The yoke joins two folding blades to a drone's motor. Datum: the motor's axis on top of its bell, z up, blades along x.

The bell has M4 threads at (±4.5, ±13). A shaft head, 16 mm across and 3 high, stands up in the middle. The bell is open below x = ±24, with 7 mm of depth for nuts and bolt ends.

Each blade turns on an upright 8 mm steel sleeve at x = ±24, clamped by an M5 bolt. Its root is 24 mm round and 9 thick, and runs on outward 24 mm wide to 24 mm from the pivot, with a 1 mm washer above and below, a wave washer 16 mm across and 0.5 thick under those, and 0.3 mm of play. A separate bridge closes the top and holds the sleeves' upper ends.

At full speed each blade pulls outward with 2 kN, shared about equally by yoke and bridge. The pair lifts 150 N. Blades must fold by at least 90 degrees each way. It works in spray mist; 900 a year.

Two things set the height. The roots, washers and play need 11.3 mm above the yoke's 7 mm floor, so a central block rises to 18.3 mm and carries the bridge. Four 4.5 mm holes pass through it to the bell.

The block is 19 x 34 mm. Its corners stop the blade roots at 98 degrees each way, which covers folding. A recess 16 mm across and 3.5 deep in the underside fits over the shaft head and centres the yoke.

Each sleeve stands in an 8 mm seat. A shallow recess for the wave washer leaves 2.6 mm of seat, so about 1 kN bears with 1,000/(8 x 2.6) = 48 MPa. That is comfortable in 7075, and lighter than steel.

The plan narrows from 38 mm at the middle toward ends at x = ±36, since the load is largest near the block. It is milled from both sides and left bare; how it stands the mist is to be tested.

CAD program (OpenSCAD, mm):

```openscad
// Yoke.

$fn = 96;
eps = 0.01;

// clearance holes
CLEAR_4 = 4.5;
CLEAR_5 = 5.5;

SHAFT_HEAD = [16, 3];
PIVOT_X = 24;
ROOT_R = 12;
ROOT_T = 9;
THRUST_WASHER = [8.2, 22, 1];
PIVOT_D = 8;
PIVOT_SEAT = 3;
PIVOT_PLAY = 0.3;
WAVE_SEAT = [16.5, 0.4];
YOKE_T = 7;
YOKE_BLOCK = [19, 34];
YOKE_BORE = 14;
YOKE_SCREW = [4.5, 13];
ROOT_Z = YOKE_T + PIVOT_PLAY + THRUST_WASHER[2];
BRIDGE_Z = ROOT_Z + ROOT_T + THRUST_WASHER[2];

PIVOTS = [[PIVOT_X, 0], [-PIVOT_X, 0]];

function four(x, y) = [[x, y], [-x, y], [-x, -y], [x, -y]];

// Holes that run down from the level z at each point.
module drill(z, points, d, depth) {
    for (p = points)
        translate([p[0], p[1], z - depth])
            cylinder(d = d, h = depth + eps);
}

module yoke_plan() {
    end = PIVOT_X + ROOT_R;
    waist = YOKE_BLOCK[1] / 2 + 2;
    offset(r = 7)
        offset(delta = -7)
            polygon([
                [end, -8], [end, 8], [11, waist], [-11, waist],
                [-end, 8], [-end, -8], [-11, -waist], [11, -waist]
            ]);
}

module yoke() {
    difference() {
        union() {
            linear_extrude(YOKE_T)
                yoke_plan();
            translate([-YOKE_BLOCK[0] / 2, -YOKE_BLOCK[1] / 2, 0])
                cube([YOKE_BLOCK[0], YOKE_BLOCK[1], BRIDGE_Z]);
        }
        translate([0, 0, -eps])
            cylinder(d = SHAFT_HEAD[0], h = SHAFT_HEAD[1] + 0.5 + eps);
        drill(BRIDGE_Z, [[0, 0]], YOKE_BORE, BRIDGE_Z + eps);
        drill(BRIDGE_Z, four(YOKE_SCREW[0], YOKE_SCREW[1]), CLEAR_4, BRIDGE_Z + eps);
        drill(YOKE_T, PIVOTS, CLEAR_5, YOKE_T + eps);
        drill(YOKE_T, PIVOTS, PIVOT_D, PIVOT_SEAT);
        drill(YOKE_T, PIVOTS, WAVE_SEAT[0], WAVE_SEAT[1]);
    }
}

yoke();
```
